Rear half of a toy robot's head, which a child turns by hand. Datum: the neck's axis, z = 0 on top of the torso's roof, y to the rear.

- Front half: meets it at y = 0. Its 5.5 mm bosses for 2.6 mm screws end at y = 0, z = 46.5 and at y = -4, z = 16.5. No screw may show from the front.
- Torso: roof 1.6 mm thick with a 24.4 mm hole, in two halves that close round the neck. Under it, lands at z = -2.2 press on a rubber ring, 24 x 1.5 mm, to be squeezed by 15 %.
- Stop: a torso rib 2.4 mm wide, behind the neck, from radius 14.5 outward. The head turns 30 degrees each way.
- Held in the seam on the right: an antenna's 3 x 4 mm key at z = 25.5, and a 2.8 mm boom with a square key at z = 17.5. Each has a flange inside the shell: 5.2 x 6 mm on the antenna, 4.6 mm across on the boom.
- Lamp wires pass down the neck.
- Survives falls from 850 mm. 100,000 a year.

The head must turn in the roof but never come out. So the neck carries a flange 32.8 mm across under the 24.4 mm hole, and the torso closes round it. The flange's top, 3.5 mm below the roof's upper face, seats the rubber ring and leaves it 1.3 mm high.

A notch in the flange's rear gives the torso's rib room for 30 degrees each way, and its flanks are the stops.

The piece is a shell of ABS, tough enough for falls, injection moulded with 1.6 mm walls. Its faces lean away from the seam, so it leaves the mould straight to the rear. The neck is hollow, about 21 mm inside, for the wires.

Cheek guards and ears are cored out from inside, open to the seam, to 1.6 mm walls. The guards stand 2 mm proud: left solid, they would make the wall 3.6 mm, show sink marks and take about five times as long to cool. The ears would be about 3 mm thick.

A collar round the boom's seat would trap the mould's core behind it. So two ribs, 1 mm thick, run from the seam straight to the rear and hold the boom's key. Over the boom's bore the right ear keeps 1.6 mm, which leaves one small spot behind the bore about 2.5 mm thick.

Two wells run from the back to the front half's bosses and take the screw heads out of sight. Each well reaches 0.8 mm over its boss, which lines up the halves. Half-slots in the seam close on the keys of antenna and boom and keep them from turning. The flanges inside can't pass through the slots, so neither needs glue.

CAD program (build123d, mm):

```python
"""Helmet back. The top of the torso's roof, z = 0 in the brief, is at z = 279.5 here."""

import math
from collections import namedtuple
from functools import cache
from build123d import *

def flipped(outline, side=-1):
    return [(side * p[0], *p[1:]) for p in outline]


def whole(half):
    """A symmetric outline from its half at +u."""
    return half + [p for p in flipped(half[::-1]) if p[0]]


WALL = 1.6
PLAY = 0.2  # running fits
NEST = 0.8  # a boss stands this far into its well, which locates the halves
Screw = namedtuple("Screw", "d length head high pilot floor")
BODY_SCREW = Screw(2.6, 8, 4.9, 2.16, 2.0, 2.2)
X, Y, Z = Vector(1, 0, 0), Vector(0, 1, 0), Vector(0, 0, 1)
FRONT, SIDE, PLAN = Plane.XZ, Plane.YZ, Plane.XY  # outlines in (x, z) rising to -y, in (y, z) rising to +x, in (x, y) rising to +z
SIDES = (1, -1)  # left, right
NECK_Z = 279.5
NECK_D = 29
STEM_D = 24
NECK_STOP_HALF = 1.2
HEAD_TOP = 340
HELMET = [(0, 288.5), (15, 289), (21.6, 295, 5), (22.4, 334, 21), (0, 334.6)]
NECK_SEAT_Z = 276
NECK = [(0, 273.1), (16.4, 274.2), (16.4, NECK_SEAT_Z - 0.25), (STEM_D / 2, NECK_SEAT_Z + 0.05), (STEM_D / 2, NECK_Z), (NECK_D / 2, NECK_Z + 0.2), (NECK_D / 2 + 0.5, 294), (0, 294)]
BROW = [((0, -25, 320), (0.35, -1, 0)), ((0, -25, 323), (0.35, -1, 0.95)), ((6.5, -20, 320), (1, -0.05, 0)), ((0, -22, 314.6), (0.65, -0.05, -1)), ((0, -12, 333), (0, -0.1, 1)), ((0, -6, 320), (0, 1, 0))]
EAR_Z, EAR_X, BOOM_Z = 305, 25, 297
HEAD_SCREWS = [(0, 0, 326), (0, -4, 296)]
NECK_SWING = 30
BOOM_D, BOOM_KEY = 2.8, 1.3


def contour(outline):
    """A closed wire through corners (u, v) or (u, v, radius)."""
    corners, turns = [Vector(*p[:2]) for p in outline], []
    for k, p in enumerate(corners):
        r = outline[k][2] if len(outline[k]) > 2 else 0
        a, b = (corners[k - 1] - p).normalized(), (corners[(k + 1) % len(corners)] - p).normalized()
        half = math.radians(a.get_angle(b)) / 2
        turns.append((p + a * r / math.tan(half), p + (a + b).normalized() * (r / math.sin(half) - r), p + b * r / math.tan(half)) if r else (p,))
    edges = []
    for turn, following in zip(turns, turns[1:] + turns[:1]):
        edges += [Edge.make_three_point_arc(*turn)] if len(turn) > 1 else []
        edges.append(Edge.make_line(turn[-1], following[0]))
    return Wire(edges)


def shrunk(outline, by, axis=False):
    """The outline moved inward; with axis, an edge on u = 0 stays."""
    corners = [Vector(*p[:2]) for p in outline]
    edges = list(zip(corners, corners[1:] + corners[:1]))
    hand = math.copysign(1, sum(a.cross(b).Z for a, b in edges))
    lines = [(Z.cross(b - a).normalized() * hand, 0 if axis and a.X == b.X == 0 else by) for a, b in edges]
    moved = []
    for k, p in enumerate(corners):
        (m, s), (n, t) = lines[k - 1], lines[k]
        turn = m.cross(n).Z
        u, v = (p.X + (s * n.Y - t * m.Y) / turn, p.Y + (t * m.X - s * n.X) / turn) if abs(turn) > 1e-6 else tuple(p + n * t)[:2]
        radius = outline[k][2] if len(outline[k]) > 2 else 0
        moved.append((round(u, 9), round(v, 9), radius and max(radius - by * math.copysign(1, turn * hand), 0.2)))
    return moved


def oblong(u0, u1, v0, v1, radius=0):
    return [(u0, v0, radius), (u1, v0, radius), (u1, v1, radius), (u0, v1, radius)]


def ring_of(count, radius, start=0.0, centre=(0, 0)):
    return [(centre[0] + radius * math.cos(a := math.radians(start + 360 * k / count)), centre[1] + radius * math.sin(a)) for k in range(count)]


def pad(plane, outline, start, end, draft=0.0):
    """The outline extruded from start to end above the plane, narrowing by the draft."""
    first = plane.offset(start) * contour(outline)
    if not draft:
        return Solid.extrude(Face(first), plane.z_dir * (end - start))
    return Solid.make_loft([first, plane.offset(end) * contour(shrunk(outline, abs(end - start) * math.tan(math.radians(draft))))], ruled=True)


def spun(plane, profile, inset=0.0, seam=37):
    """The profile (radius, height) revolved about the plane's normal."""
    section = Plane(plane.origin, x_dir=plane.x_dir, z_dir=-plane.y_dir) * Face(contour(shrunk(profile, inset, axis=True) if inset else profile))
    axis = Axis(plane.origin, plane.z_dir)
    return Solid.revolve(section.rotate(axis, seam), 360, axis)


def rod(at, way, length, d, end_d=None):
    plane = Plane(at, z_dir=way)
    plane = Plane(at, x_dir=plane.x_dir * 0.8 + plane.y_dir * 0.6, z_dir=way)
    return Solid.make_cylinder(d / 2, length, plane) if end_d in (None, d) else Solid.make_cone(d / 2, end_d / 2, length, plane)


def post(at, way, length, d):
    """A rod that widens by half a degree a side."""
    return rod(at, way, length, d, d + length / 55)


def hull(faces, inset=0.0, edge=0.0, mirrors="x"):
    """Armour: the convex body behind faces (point, outward normal), mirrored, with edges rounded. A face marked "open" gets no wall."""
    radius = edge - inset if edge - inset > 0.3 else 0
    planes = {}
    for point, normal, *is_open in faces:
        for sx in SIDES[: 1 + ("x" in mirrors and bool(normal[0]))]:
            for sy in SIDES[: 1 + ("y" in mirrors and bool(normal[1]))]:
                way = Vector(sx * normal[0], sy * normal[1], normal[2]).normalized()
                planes[len(planes)] = Plane(Vector(sx * point[0], sy * point[1], point[2]) - way * (-3 if is_open and inset > 0 else inset + radius), z_dir=way)
    body = Solid.make_box(200, 200, 500, Plane((-100, -100, -100)))
    for plane in planes.values():
        body = body.split(plane, keep=Keep.BOTTOM)
    return body.offset_3d([], radius, kind=Kind.ARC) if radius else body


def within(shapes, body):
    """What lies inside the body of each of the shapes."""
    return [solid for shape in shapes for solid in (shape & body or Compound()).solids()]


def part_at(way, level=0.0):
    """Keeps the half that lies toward way."""
    split(bisect_by=Plane(way * level, z_dir=way), keep=Keep.TOP)


def cut(*shapes):
    add(list(shapes), mode=Mode.SUBTRACT)


def counterbores(places, way, screw):
    return [post(Vector(at) + way * screw.floor, way, 60, screw.head + 0.5) for at in places]


def screw_wells(places, way, screw, body, nest=NEST):
    """Tubes from the outer wall to the joint at each place, in which the screw heads sit."""
    add(within([post(Vector(at) - way * nest, way, 70, screw.head + 3) for at in places], body))
    cut(*counterbores(places, way, screw))
    cut(*[rod(Vector(at) - way, way, screw.floor + 2, screw.d + 0.3) for at in places])
    if nest:
        cut(*[rod(at, -way, 2, 2.1 * screw.d + PLAY) for at in places])


@cache
def helmet_body(side, inset=0.0):
    lean = side * 0.03
    crest = [((8, 0, 330), (1, lean, 0.28)), ((0, 0, HEAD_TOP), (0, lean, 1)), ((0, 0, 320), (0, 0, -1)), ((0, -8 * side, 330), (0, -side, 0))]
    crest += [((0, -10.5, HEAD_TOP), (0, -1, 0.5))] if side < 0 else [((0, 9, HEAD_TOP), (0, 1, 0.45))]
    with BuildPart() as body:
        add([spun(PLAN, HELMET, inset, 90 * -side), hull(crest, inset, 0.8)])
        add(rod((0, 0, 270), Z, 24, STEM_D - 2 * inset) if inset else spun(PLAN, NECK, seam=90 * -side))
        if inset:
            add(spun(PLAN, [(0, NECK_Z - 3), (NECK_D / 2, NECK_Z + 0.6), (NECK_D / 2 + 0.5, 297), (0, 297)], inset, 90 * -side))
        root, foot = (10.12, 15) if inset else (9, 19)  # the same slope, begun further in
        ears = spun(SIDE.shift_origin((0, 0, EAR_Z)), [(0, -EAR_X - 0.3), (7.4, -EAR_X + 0.3), (root, -foot), (root, foot), (7.4, EAR_X - 0.3), (0, EAR_X + 0.3)], inset, 0 if side < 0 else 180)
        if inset:  # the right ear keeps a wall over the boom's bore
            ears = ears.cut(pad(FRONT, oblong(-30, -19, EAR_Z - 12, BOOM_Z + (BOOM_D + PLAY) / 2 + WALL), 3 * side, -25 * side, -0.5))
        add(ears)
        if side < 0:
            mouth = [((0, -24.5, 297), (0, -1, 0)), ((7, -21, 297), (1, -0.05, 0)), ((5.4, -24.5, 297), (1, -1, 0)), ((0, -24.5, 304.5), (0, -1, 1)), ((0, -21, 306.8), (0, -0.05, 1)), ((0, -21, 288), (0, -0.05, -1)), ((0, -8, 297), (0, 1, 0))]
            add([hull(BROW, inset), hull(mouth, inset)])
    return body.part


def cheek_guards(side, inset=0.0):
    """They stand 2 mm proud of the helmet."""
    cheek = shrunk([(14.5, 291.5), (14.5, 300.5), (19.5, 307), (27, 307), (27, 291.5)], inset)
    return within([pad(FRONT, flipped(cheek, s), 3 * side, -25 * side, 1) for s in SIDES], spun(PLAN, HELMET, inset - 2, 90 * -side))


@cache
def helmet_skin(side):
    with BuildPart() as skin:
        add(helmet_body(side))
        add(cheek_guards(side))
        add(spun(SIDE.shift_origin((0, 0, EAR_Z)), [(0, 24), (5, 24), (4.4, EAR_X + 1.2), (0, EAR_X + 1.7)]))  # left ear cap
        if side < 0:
            add(within([pad(FRONT, whole([(9.8, 324), (8, 332.5)]), 5, 25, 1)], spun(PLAN, HELMET, -1.5, 90)))  # the brow's wings
            add([pad(SIDE, [(y + 0.5, z - 0.2), (y - 0.6, z + 1), (y + 1.3, z + 1.05)], -4, 4) for y, z in ((-13.8 + 0.65 * k, 333.2 + 1.3 * k) for k in range(5))])  # crest louvres
            add(hull([((0, -27, 296.5), (0, -1, -0.3)), ((0, -27, 296.5), (0, -0.6, 1)), ((3.2, -26, 294), (1, -0.2, 0)), ((0, -24, 289), (0, -0.1, -1)), ((0, -24, 294), (0, 1, 0))]))  # chin vent
            studs = (oblong(9.8, 11.6, 296, 302.5, 0.8), oblong(12.5, 15, 324.8, 326.2, 0.6))  # on cheeks and temples
            add(within([pad(FRONT, flipped(outline, s), 6, 25) for outline in studs for s in SIDES], spun(PLAN, HELMET, -0.5, 90)))
            add(within([pad(FRONT, whole([(0, 319.5), (3, 324)]), 21, 27)], hull(BROW, -0.4)))  # triangle on the brow
        else:  # the torso's stop runs in this notch of the neck's flange
            flank = [tuple(Vector(NECK_STOP_HALF, y).rotate(Axis.Z, -NECK_SWING))[:2] for y in (11, 20)]
            cut(pad(PLAN, whole(flank), 273, 277.6).cut(rod((0, 0, 270), Z, 10, STEM_D + 4.4)))
        part_at(Y * side)
    return skin.part


def ear_slots():
    """Seats for the antenna and the boom, in the seam."""
    return [pad(SIDE, oblong(-1.55, 1.55, EAR_Z - 2.05, EAR_Z + 2.05), -20, -30), pad(SIDE, ring_of(4, BOOM_KEY + 0.06, 0, (0, BOOM_Z)), -18, -23), rod((-21.4, 0, BOOM_Z), -X, 8, BOOM_D + PLAY)]


def guard_cores():
    """Room behind the cheek guards. On the right it leaves two ribs that hold the boom's key; they run straight to the rear, so the core can leave."""
    ribs = [pad(FRONT, oblong(-26, -19, z - 0.5, z + 0.5), 3, -25, -0.5) for z in (BOOM_Z - BOOM_KEY, BOOM_Z + BOOM_KEY)]
    return [core.cut(*ribs) for core in cheek_guards(1, WALL)]


with BuildPart() as back:
    add(helmet_skin(1))
    cut(helmet_body(1, WALL), *guard_cores())
    cut(spun(SIDE.shift_origin((0, 0, EAR_Z)), [(0, 20), (3.4, 20), (3.1, EAR_X - 0.4), (0, EAR_X + 0.1)], seam=180))  # room in the left ear cap
    screw_wells(HEAD_SCREWS, Y, BODY_SCREW, helmet_body(1, WALL / 2))
    cut(*ear_slots())

result = back.part
```
